Our stepper motor is earthed, while the drive shaft of the vacuum capacitor that it tunes may stand at 4.5 kV peak, so the part that joins them must insulate, pass 0.4 N m both ways and show no lost motion. From the top of a 16 mm metal collar on the capacitor, the 5.05 mm steel drive shaft rises 13 mm, with a 2.5 x 12 mm cross pin at 6.5 mm; the motor's shaft, fixed in line with it, is 6.35 mm with a flat 0.5 mm deep, and 9 mm of it is free. A strap with a 30 mm hole must pass over the part, which may reach 43 mm above the collar; the metal around it can be at 125 °C, and we build 2,000 capacitors a year.

PEEK insulates and stays stiff at 125 °C, and at this quantity it is turned from bar, with the slot milled. The two shaft bores are each 9 mm deep in a length of 24.5 mm. That leaves a solid web of 6.5 mm, which sees 4.5/6.5 = 0.7 kV/mm.

The drive shaft is pressed into a 5 mm bore, 0.05 mm tight, which takes up play. Should the plastic relax, a 2.55 mm slot over the cross pin still drives, with about 0.5° of lost motion. At 0.4 N m each half of the pin pushes on the slot's side with about 400/8.5 = 47 N. The slot is 14.5 mm long in a 17.5 mm body, so its ends stay closed.

The motor's shaft slides into a 6.4 mm bore, and an M2.5 set screw bears on its flat. The screw sits 20 mm above the underside, which keeps it about 23 mm from the live collar.

The part in FreeCAD (millimetres):

```python
"""Coupler. Keeps the RF voltage off the motor: a solid web between the bores, and 25 of creepage from shaft or pin to the set screw.
z = 0 is the underside, 4 above the top of the capacitor's collar; the motor's shaft enters from above."""

import FreeCAD as App
import Part
from FreeCAD import Vector

SHAFT_D = 5
SHAFT_GRIP = 9
COUPLER_D, COUPLER_H, COUPLER_CHAMFER = 17.5, 24.5, 0.4
SLOT_L = 14.5
SLOT_W = 2.55
SLOT_DEPTH = 4
MOTOR_BORE = 6.4
MOTOR_DEPTH = 9
COUPLER_SCREW_Z = 20
SET_D = 2.5


def disc(d, z0, z1):
    """A round section on the axis."""
    return Part.makeCylinder(d / 2, z1 - z0, Vector(0, 0, z0))


def rims(piece, *places):
    """The circular edges at the given (diameter, height) places."""
    circles = [e for e in piece.Edges if isinstance(e.Curve, Part.Circle)]
    return [e for e in circles for d, z in places if abs(2 * e.Curve.Radius - d) + abs(e.Curve.Center.z - z) < 1e-4]


def slot(length, width, depth):
    """A round-ended slot along x, from z = 0 up."""
    x, r = (length - width) / 2, width / 2
    outline = Part.Wire([
        Part.LineSegment(Vector(-x, -r, 0), Vector(x, -r, 0)).toShape(),
        Part.Arc(Vector(x, -r, 0), Vector(x + r, 0, 0), Vector(x, r, 0)).toShape(),
        Part.LineSegment(Vector(x, r, 0), Vector(-x, r, 0)).toShape(),
        Part.Arc(Vector(-x, r, 0), Vector(-x - r, 0, 0), Vector(-x, -r, 0)).toShape(),
    ])
    return Part.Face(outline).extrude(Vector(0, 0, depth))


coupler = disc(COUPLER_D, 0, COUPLER_H)
coupler = coupler.cut(disc(SHAFT_D, 0, SHAFT_GRIP))
coupler = coupler.cut(disc(MOTOR_BORE, COUPLER_H - MOTOR_DEPTH, COUPLER_H))
coupler = coupler.makeChamfer(
    COUPLER_CHAMFER,
    rims(coupler, (COUPLER_D, 0), (COUPLER_D, COUPLER_H), (MOTOR_BORE, COUPLER_H)),
)
coupler = coupler.cut(slot(SLOT_L, SLOT_W, SLOT_DEPTH))
coupler = coupler.cut(Part.makeCylinder(SET_D / 2, COUPLER_D, Vector(0, 0, COUPLER_SCREW_Z), Vector(0, 1, 0)))

result = coupler.removeSplitter()
Part.show(result)
```
